- Connects a solar cell's plus pad to the circuit below. With a second wire it is also the cell's only support, and lets it be aimed by hand.
- Datum: centre of the lead end of the capacitor beneath; z up, y rearward, in mm.
- Lower end: an upright 0.8 wire at (5.7, 0), free on its +x side from z = 24.6 to 27.4.
- Upper end: a 3 × 5 pad on the cell's back, centred at (12.0, 14.1, 41.4). Its long side points along (0.20, 0.67, 0.72), up the cell; the back faces (0.46, 0.58, −0.67).
- Aiming tilts the cell through 45° in all. It must stay where it is put, and the pad must not be peeled.
- A drop of epoxy will be set over the wire just below the pad.
- The cell weighs 2.8 g, centred about 16 behind the upright.
- 50 a year.

The wire has to bend under the fingers and then stay put, which calls for soft copper, not a springy alloy. It is tinned for soldering.

At 0.6 mm it carries half the cell's weight with 0.014 N × 16 mm = 0.22 N·mm, or about 11 MPa. That is well below the yield of soft copper, so the cell doesn't droop.

Aiming is the harder case. If the wire lay flat on the cell from its lower edge, only a few millimetres would be free to bend. So it runs up the cell 0.8 mm clear of the back and steps in to the surface only near the pad. At least 14 mm then shares the 45°, and the strain is 0.3 × 0.785 / 14 = 1.7%.

After the step it lies flat for about 9 mm, which leaves room for the epoxy and then covers most of the pad. The lower end lies against the upright for about 1.9 mm before it bends away. Bends have a 0.9 mm radius.

The model, in CadQuery:

```python
"""Plus cell wire."""

import cadquery as cq


def point(frame, *xyz):
    return (frame * cq.Location(xyz)).toTuple()[0]


CAP_LEAD = 0.8
CELL_WIRE = 0.6
CELL_WIRE_R = 0.9
PAD_SIZE = (3, 5, 0.1)
PAD_PITCH = 20
CELL_TILT = 47
CELL = (
    cq.Location((-0.2, 7, 27), (0, 0, 1), -28)
    * cq.Location((0, 0, 0), (0, 1, 0), -11)
    * cq.Location((0, 0, 0), (1, 0, 0), CELL_TILT)
)
PLUS_X = 5.7
LAP = (CAP_LEAD + CELL_WIRE) / 2
UNDER_CELL = -PAD_SIZE[2] - CELL_WIRE / 2
STAND_OFF = -1.1
BEHIND_CELL = ((-1.2, STAND_OFF), (8, STAND_OFF), (10.2, UNDER_CELL), (19.5, UNDER_CELL))  # up the cell, and out of its back
PLUS_WIRE = [(PLUS_X + LAP, 0, 24.6), (PLUS_X + LAP, 0, 27.4), *(point(CELL, PAD_PITCH / 2, *p) for p in BEHIND_CELL)]

path = cq.Wire.makePolygon([cq.Vector(*p) for p in PLUS_WIRE]).fillet(CELL_WIRE_R)

result = cq.Workplane("XY", origin=PLUS_WIRE[0]).circle(CELL_WIRE / 2).sweep(path)
```
